Midway between two hub plates 22 mm apart runs a 16 mm carbon tube that carries two rotors, and this part supports it from below at four places, opposite an upper half that ends 0.3 mm above the tube's axis. From that axis, the lower plate's face is 11 mm down; M2.5 screws 10.75 mm to either side reach down from above to 5.4 mm below the axis and up from below to 6 mm below it at the outer places and 7 mm at the inner ones, and at the two outer places the plate and tube have 2.1 mm holes on the centreline, by which the tube must be kept from rolling. A hard landing pulls an inner piece down with 80 N and pushes an outer one up with 145 N; the yearly need is 800.

Screws arrive from both sides, so the piece itself has to be the nut. I mill it from 6061-T6 and tap both holes right through the 10.7 mm height, which gives each screw 4 to 5 mm of thread.

The block is 27 mm wide, which leaves 1.5 mm of metal on both sides of each thread. It is 6 mm long along the tube: 145 N over 16 x 6 mm is only 1.5 MPa on the carbon. Under the tube 3 mm remains.

The top stops 0.3 mm short of the axis. With the upper half's own 0.3 mm, the gap lets the screws squeeze the tube before the halves meet.

A centre hole reamed to 1.98 mm holds a 2 mm dowel by press fit, and the dowel enters plate and tube. All four pieces get the hole, though only the outer two need it, so there is one part to stock.

CAD program (CadQuery, mm):

```python
"""Lower clamp. The origin lies on the tube's axis, and +y points down to the lower plate."""

import cadquery as cq

SPLIT = 0.3  # each half of a clamp stops so far short of the tube's axis
TUBE_D = 16
GAP = 22  # between the hub plates
CLAMP_W, CLAMP_T, CLAMP_SCREW = 27, 6, 10.75
DOWEL_SEAT = 1.98


def make_tube_clamp(hole):
    """Half a clamp round the side tube, whose axis is z; its flat back bears on a hub plate."""
    return (
        cq.Workplane("XY", origin=(0, SPLIT, 0))
        .box(CLAMP_W, GAP / 2 - SPLIT, CLAMP_T, centered=(True, False, True))
        .cut(cq.Workplane("XY").circle(TUBE_D / 2).extrude(CLAMP_T, both=True))
        .cut(
            cq.Workplane("XZ")
            .pushPoints([(s * CLAMP_SCREW, 0) for s in (-1, 1)])
            .circle(hole / 2)
            .extrude(GAP, both=True)
        )
    )


dowel_seat = cq.Workplane("XZ").circle(DOWEL_SEAT / 2).extrude(GAP, both=True)

result = make_tube_clamp(2.5).cut(dowel_seat)
```
